- Locks a drone's slide-in battery in its body. The user presses one on each side to free the pack.
- Datum: the body wall's outer face, at latch height; y aft from the front edge of the wall's opening, in mm.
- Opening: 14.6 long, 13.2 high, then a neck 9.2 high that runs aft out of the body. The wall is 1.5 thick.
- The pack's side lies 2 inside the datum face. It is 1.1 thick, with a slot 13.1 high from y 0.3 to 14.6. The latch must not fall out through it.
- A 5 mm spring, seated 11 inside the datum face, is 13 long when latched and pushes with 3.5 N. Travel is 2.
- The pack pulls aft with 25 N a latch in a hard landing.
- Two squeezed silicone bumpers at the pack's front also push it aft all the time, with about 20 N a latch.
- Pushing the pack in must work the latch by itself.
- 6,000 a year; -10 to 40 °C.

The latch slides on plastic at every pack change, so it is moulded in acetal, which slides well without grease.

It has two steps. The collar is 12.6 mm high and catches behind the 9.2 mm neck, by 1.7 mm above and below. It reaches about 1.4 mm into the wall. A hard landing and the bumpers together load a latch with about 45 N. The shoulders are rounded, so this bears on at most 4.6 mm², or at least 9.8 MPa, and it wants a pull test. Pressed in by 2 mm, it clears the wall by about 0.6 mm. The button on top is 8.4 mm high and passes along the neck. It stands 3.5 mm proud, so 1.5 mm is left when pressed.

The collar's front is a ramp, 3.1 mm long for 2.15 mm of depth, and the body pushes the latch in as the pack slides home.

A flange 14 mm high stays behind the pack's 13.1 mm slot and keeps the latch captive. The inside is hollow, which keeps most walls near 1.5 mm and holds the spring. The collar is still 2.7 mm thick, so its shoulders may sink, and the first mouldings must be measured there. Everything draws in one direction, so the mould needs no slides.

The part in CadQuery (millimetres):

```python
"""Battery latch. A button whose collar catches in the flank's keyhole. The collar's front is a ramp, so the pack pushes home.

The origin is the drone's, not the brief's datum: the wall's outer face is at x = 35.5, with x outward, the opening's front edge at y = 45.2 and the latch's middle height at z = 60.5."""

import math
import cadquery as cq

DRAFT = 1.0
CORE_DRAFT = 0.55
HALF, WALL = 35.5, 1.5
TAIL_Y = 66
PACK_PLAY = 0.25
PACK_WALL = 1.1
PACK_SPLIT_Y = 45.5
LATCH_Y, LATCH_Z, LATCH_H, LATCH_X, BUTTON_X, BUTTON_H, LATCH_TRAVEL, LATCH_SPRING = (45.8, 59.6), 60.5, 12.6, 26.5, 39, 8.4, 2, (0.5, 5, 13, 18)


def slope(degrees):
    return math.tan(math.radians(degrees))


def outline(size, r, inset=0.0):
    """A rounded rectangle, drawn in by inset."""
    return (
        cq.Sketch()
        .rect(size[0] - 2 * inset, size[1] - 2 * inset)
        .vertices()
        .fillet(max(r - inset, 0.2))
    )


def prism(y, size, r, start, end, draft, inset=0.0):
    """The outline at x = start, drawn out to end and narrowing by the draft."""
    first = outline(size, r, inset)
    last = outline(size, r, inset + abs(end - start) * slope(draft))
    return (
        cq.Workplane("YZ", origin=(start, y, LATCH_Z))
        .placeSketch(first, last.moved(cq.Location(cq.Vector(0, 0, end - start))))
        .loft(ruled=True)
    )


PACK_HALF = HALF - WALL - PACK_PLAY - (TAIL_Y - PACK_SPLIT_Y) * slope(CORE_DRAFT)  # half the pack's width at the front end of the latch's slot
SPRING_SEAT_X = LATCH_X - LATCH_TRAVEL

y, size, face = sum(LATCH_Y) / 2, (LATCH_Y[1] - LATCH_Y[0], LATCH_H), PACK_HALF - PACK_WALL - 0.16

latch_room = prism(y, size, 1.8, LATCH_X - 0.5, 32.6, DRAFT, inset=1.5).union(
    prism(y + 0.6, (6.8, 5.6), 2, 32, SPRING_SEAT_X + LATCH_SPRING[2], DRAFT)
)

ramp = (
    cq.Workplane("XY", origin=(0, 0, 40))
    .polyline([(PACK_HALF - 0.2, LATCH_Y[0] - 0.1), (HALF, LATCH_Y[0] + 3), (HALF, LATCH_Y[0] - 0.1)])
    .close()
    .extrude(40)
)

collar = (
    cq.Workplane("YZ", origin=(face - 1.6, y + 1.9, LATCH_Z))
    .rect(size[0] - 0.2, LATCH_H + 1.4)
    .extrude(1.6)
    .edges("|X")
    .fillet(0.8)
)

latch = (
    prism(y, size, 1.8, face - 1.6, LATCH_X, CORE_DRAFT)
    .union(prism(y, size, 1.8, face - 1.6, HALF - 0.2, CORE_DRAFT))
    .cut(ramp)
    .union(prism(y + 0.6, (9.6, BUTTON_H), 3, HALF - 1.5, BUTTON_X, 2))
    .faces(">X")
    .edges()
    .fillet(0.8)
    .union(collar)
    .cut(latch_room)
)

result = latch
```
